- A tipping shower bucket turns on two of these; 3,000 a year.
- Datum: the outer face of a washer on the bucket's side, against which the part is clamped. Plus is outward.
- Outward: a plastic bush of 14.5 mm bore from 1.5 to 23.5 mm, then an open 21 mm hole in a wooden arm up to 35.5 mm. The part must keep the bush from sliding off, with 1.5 mm of end play, and show a neat round end outside.
- Inward: a washer to −3 mm; a 10.2 mm hole in wood to −30.2 mm; a rubber gasket of 10 mm bore to −33.4 mm, which must seal on the part; a washer to −36.4 mm; an M10 lock nut, 11.4 mm high.
- The nut is tightened from inside the bucket, and the part must be held from there too.
- Load: 400 N across it, centred 15.5 mm out. Low friction matters.
- Wet, with soap.

Friction torque grows with the journal's radius, so the journal is only 14 mm thick, with 0.5 mm of play in the bush. It is 25 mm long, which gives the end play.

The tail is 10 mm. At the shoulder it sees 400 × 15.5 / 98 = 63 MPa, and 96 MPa if the load sits at the bush's outer end. Stainless 304 bears that and doesn't rust.

Beyond the journal an 18.5 mm head is too big for the bush and passes freely into the arm's hole. It stands 22 mm out of the arm.

The tail is 50 mm long, so it ends about 2 mm past the nut. Only its last 16.5 mm is threaded, which leaves a plain surface under the gasket.

A socket for a 5 mm hexagon key in the tail's end holds the pivot while the nut turns. It is broached 5 mm deep into a hole drilled 7 mm deep, so the chips have somewhere to go. The rest is turned from bar, with chamfers on the head and tail.

CAD program (FreeCAD, mm):

```python
"""Pivot."""

import math

import FreeCAD as App
import Part
from FreeCAD import Vector

PIVOT_D = 18.5
PIVOT_OUT = 22
PIVOT_CHAMFER = 0.5
JOURNAL_D = 14  # slim, so that friction can't hold the bucket askew
TAIL_D = 10
TAIL_L = 50
TAIL_CHAMFER = 1
KEY_AF, KEY_DEEP, KEY_HOLE, KEY_HOLE_DEEP = 5.05, 5, 5.1, 7  # a 5 mm hexagon key holds it while the nut is turned
BUSH_L = 16
THRUST_T = 6
END_PLAY = 1.5  # at each end of the bush; it takes the swelling of the wet bucket
BOARD_T = 28
JOURNAL_L = THRUST_T + BUSH_L + 2 * END_PLAY
PIVOT_L = END_PLAY + THRUST_T + BOARD_T + PIVOT_OUT

head = Part.makeCylinder(PIVOT_D / 2, PIVOT_L - JOURNAL_L, Vector(0, 0, JOURNAL_L))
head = head.makeChamfer(PIVOT_CHAMFER, [e for e in head.Edges if isinstance(e.Curve, Part.Circle)])
journal = Part.makeCylinder(JOURNAL_D / 2, JOURNAL_L)
tail_end = Vector(0, 0, -TAIL_L)
tail = Part.makeCylinder(TAIL_D / 2, TAIL_L, tail_end)
tail = tail.makeChamfer(TAIL_CHAMFER, [e for e in tail.Edges if e.BoundBox.ZMax < -TAIL_L / 2])

key_hole = Part.makeCylinder(KEY_HOLE / 2, KEY_HOLE_DEEP, tail_end)
key_r = KEY_AF / 2 / math.cos(math.pi / 6)
corners = [
    Vector(key_r * math.cos(i * math.pi / 3), key_r * math.sin(i * math.pi / 3), -TAIL_L)
    for i in range(6)
]
key = Part.Face(Part.makePolygon(corners + corners[:1])).extrude(Vector(0, 0, KEY_DEEP))

result = head.fuse(journal).fuse(tail).cut(key_hole).cut(key)
Part.show(result)
```
